Worn torches are changed in the cell, and the new one must point exactly where the old one did. This part grips the torch by its round laminate handle, 31.75 mm across. A 6 mm wide key on the handle, 20 mm long and 2.5 mm proud, fixes the torch's direction and depth.

Datum: the handle's axis, at the middle of the grip. The key lies on the side of the robot's bracket, from 14 to 34 mm forward. The bracket's flat face is parallel to the axis and 22 mm from it. It has 5.5 mm holes at 16 mm across, 18 mm forward and at −16, −18, and 5 mm dowels, 6 mm proud, at 16, −18 and −16, 18.

The torch weighs about 0.9 kg and its hose tugs at it as the wrist turns. Spatter lands here. Make 300 a year.

A slit block, milled and bored from 6061, grips the laminate all round without biting into it. The bore is 0.03 mm over the handle and 70 mm long, more than twice its diameter, so the torch cannot tilt.

A 2 mm slit runs from the bore out through the ears on the side away from the bracket. Two M5 screws, 40 mm apart, close it. There the slit can work while the mounting side stays rigid.

The key runs in a 6.02 mm slot, open at the front and closed 14 mm ahead of the middle. The torch is pushed in until the key meets that end, which sets depth and direction together.

On the bracket's side, two M5 threads lie diagonally, with the dowels on the other diagonal. One dowel has a round hole and the other a slot, so their spacing need not match to a hundredth. Black paint finishes the outside. The bore, the key's slot, the dowels' seats, the threads and the face on the bracket are masked, since a coat of some 0.05 mm would fill the play of handle and key.

CAD program (CadQuery, mm):

```python
"""Torch clamp."""

import math
import cadquery as cq

LEAD = 0.5  # lead-in of seats, spigots and shaft ends
SLIP = 0.04  # off a spigot that is put in by hand
PITCH = {3: 0.5, 4: 0.7, 5: 0.8, 6: 1, 8: 1.25, 10: 1.5, 12: 1.75, 16: 2}
CLEAR = {3: 3.4, 4: 4.5, 5: 5.5, 6: 6.6, 8: 9, 10: 11, 12: 13.5, 16: 17.5, 20: 22}
COUNTERBORE = {3: 6.5, 4: 8, 5: 10, 6: 11, 8: 15, 10: 18, 12: 20}
KEYS = {8: (2, 1.2, 1), 12: (4, 2.5, 1.8), 14: (5, 3, 2.3), 19: (6, 3.5, 2.8), 31.75: (6, 3.5, 2.8)}  # DIN 6885 by shaft: width, depth in shaft, in hub; the handle, 31.75, takes the smaller key of a 19 mm shaft
PIN_SLOT = 2  # the second of two dowels goes into a slot, so much longer than it is wide
TORCH_PIN, TORCH_KEY = (5, 12), (24, 20)  # dowels in each joint of the holder; middle and length of the handle's key
CLAMP_HALF = 22
CLAMP_EAR = 36
CLAMP_LENGTH = 70
CLAMP_SLIT = 2
HANDLE_D = 31.75


def blind_holes(face, at, d, depth, drill, drilled):
    """Tapped or reamed holes, with the deeper pilot that the drill leaves."""
    tool = (
        cq.Workplane("XZ")
        .polyline([(0, 0), (d / 2, 0), (d / 2, -depth), (drill / 2, -depth), (drill / 2, -drilled), (0, -drilled - 0.182 * drill)])
        .close()
        .revolve(360, (0, 0, 0), (0, 1, 0))
        .val()
    )
    return face.pushPoints(at).eachpoint(lambda loc: tool.moved(loc), True)


CLAMP_FIXING = [(16, 18), (-16, -18)]
CLAMP_PINS = [(16, -18), (-16, 18)]
CLAMP_PINCH = [(-25, -20), (-25, 20)]
PIN_DEPTH = TORCH_PIN[1] / 2 + 0.5
PIN_ANGLE = math.degrees(math.atan2(CLAMP_PINS[1][1] - CLAMP_PINS[0][1], CLAMP_PINS[1][0] - CLAMP_PINS[0][0]))
KEY_SLOT_DEEP = CLAMP_HALF - HANDLE_D / 2 + 1

top = cq.Workplane("XY", origin=(0, 0, CLAMP_LENGTH / 2))
near = cq.Workplane("XZ", origin=(0, -CLAMP_HALF, 0))
right = cq.Workplane("YZ", origin=(CLAMP_HALF, 0, 0))

clamp = (
    cq.Workplane("XY")
    .box(CLAMP_HALF + CLAMP_EAR, 2 * CLAMP_HALF, CLAMP_LENGTH)
    .translate(((CLAMP_HALF - CLAMP_EAR) / 2, 0, 0))
    .edges("|Z")
    .fillet(4)
)

# seat of the handle
clamp = clamp.copyWorkplane(top).cskHole(HANDLE_D + 0.03, HANDLE_D + 0.03 + 2 * LEAD, 90)

# pinch screws: clearance in the near ear, thread in the far one
clamp = (
    clamp.copyWorkplane(near)
    .pushPoints(CLAMP_PINCH)
    .cboreHole(CLEAR[5], COUNTERBORE[5], 6, depth=CLAMP_HALF)
    .copyWorkplane(cq.Workplane("XZ"))
    .pushPoints(CLAMP_PINCH)
    .hole(5, CLAMP_HALF)
)

# fixing screws and dowels
clamp = clamp.cut(blind_holes(right, CLAMP_FIXING, 5, 11, 4.2, 11 + 1.6 * PITCH[5]))
clamp = clamp.cut(blind_holes(right, CLAMP_PINS[:1], TORCH_PIN[0], PIN_DEPTH, TORCH_PIN[0] - 0.2, PIN_DEPTH + 1))
clamp = (
    clamp.copyWorkplane(right)
    .pushPoints(CLAMP_PINS[1:])
    .slot2D(TORCH_PIN[0] + PIN_SLOT, TORCH_PIN[0], PIN_ANGLE)
    .cutBlind(-PIN_DEPTH)
)

# key slot, open at the front; its end is the torch's depth stop
clamp = (
    clamp.copyWorkplane(right)
    .pushPoints([(0, TORCH_KEY[0] + 10)])
    .slot2D(TORCH_KEY[1] + 20, KEYS[HANDLE_D][0] + SLIP / 2, 90)
    .cutBlind(-KEY_SLOT_DEEP)
)

clamp = clamp.cut(
    cq.Workplane("XY").box(CLAMP_EAR, CLAMP_SLIT, CLAMP_LENGTH).translate((-CLAMP_EAR / 2, 0, 0))
)

result = clamp
```
